- It joins the rod eye of a lift cylinder to two lugs on a scissor frame.
- Datum: the eye's middle plane. The eye is 46 mm wide, with bronze bushes for a 35 mm pin. The lugs stand from 24 to 44 mm on each side, bored 35.2.
- Load: 118 kN across the pin, from 185 bar in the 90 mm cylinder, behind its check valve, when a load is set down on the raised deck. The eye swings 67 degrees on each lift.
- The pin goes in from the right. It may neither turn nor walk out. A 6 mm steel plate on the left lug's outer face is there for that; its edge lies 11.5 mm from the pin's axis.
- The eye must be greased from the right with the pin in place.
- Workshop dust and splashes; 20 a year.

Bending decides. Each lug takes 59 kN, with a lever of 10 + 1 + 11.5 = 22.5 mm to the middle: 1.33 kN m, or about 350 MPa where the grease hole weakens the pin. That asks for tempered 42CrMo4, turned from bar and blackened.

The shank is 34.92 mm, so it slides in by hand and runs with grease. A 50 x 6 head on the right gives a grip to pull on. It stands 3 mm off the lug, so that only the locking plate places the pin.

For that plate a slot 6.5 wide and 6 deep is milled just outside the left lug, where bending has ended. It stops both turning and walking. The pin runs on 7.5 mm past the slot.

A 5 mm hole runs in from the head, threaded M6 for a nipple, and meets a 4 mm cross hole in the eye's middle.

The model, in CadQuery:

```python
"""Cylinder eye pin. z runs from right to left; z = 0 is the head's inner face, and the eye's middle plane lies at z = 47."""

import cadquery as cq

KEEPER = (66, 28, 6)
KEEPER_BITE = 6
CARRIER_PIN_OUT = 14
ARM_T = 20
ROD_LUG_X = 34
ROD_LUG_OUT = ROD_LUG_X + ARM_T / 2
SLIP = 0.08
CYLINDER_PIN_D = 35
CYLINDER_PIN_HEAD = (50, 6)
HEAD_GAP = 3
GREASE_D = 5
EYE_PIN_GRIP = 2 * ROD_LUG_OUT + HEAD_GAP
KEEPER_SLOT = KEEPER[2] + 0.5
NIPPLE = 6
NIPPLE_THREAD = 9
CROSS_HOLE_D = 4

d = CYLINDER_PIN_D - SLIP
length = EYE_PIN_GRIP + CARRIER_PIN_OUT
head_d, head_t = CYLINDER_PIN_HEAD
cross = ROD_LUG_OUT + HEAD_GAP
slot_end = EYE_PIN_GRIP + KEEPER_SLOT

# The head lies under z = 0.
head = cq.Workplane("XY").circle(head_d / 2).extrude(-head_t).faces("<Z").edges().chamfer(1)
pin = cq.Workplane("XY").circle(d / 2).extrude(length).faces(">Z").edges().chamfer(1).union(head)

pin = pin.faces("<Z").workplane(origin=(0, 0, 0)).hole(GREASE_D, cross + head_t + CROSS_HOLE_D)
pin = pin.faces("<Z").workplane(origin=(0, 0, 0)).hole(NIPPLE, NIPPLE_THREAD)
pin = pin.cut(cq.Workplane("YZ", origin=(0, 0, cross)).circle(CROSS_HOLE_D / 2).extrude(d))

# Across the -y side of a pin; it ends at that z.
keeper_slot = (
    cq.Workplane("XY", origin=(0, -CYLINDER_PIN_D / 2, slot_end - KEEPER_SLOT))
    .box(CYLINDER_PIN_D, 2 * KEEPER_BITE, KEEPER_SLOT, centered=(True, True, False))
)

result = pin.cut(keeper_slot)
```
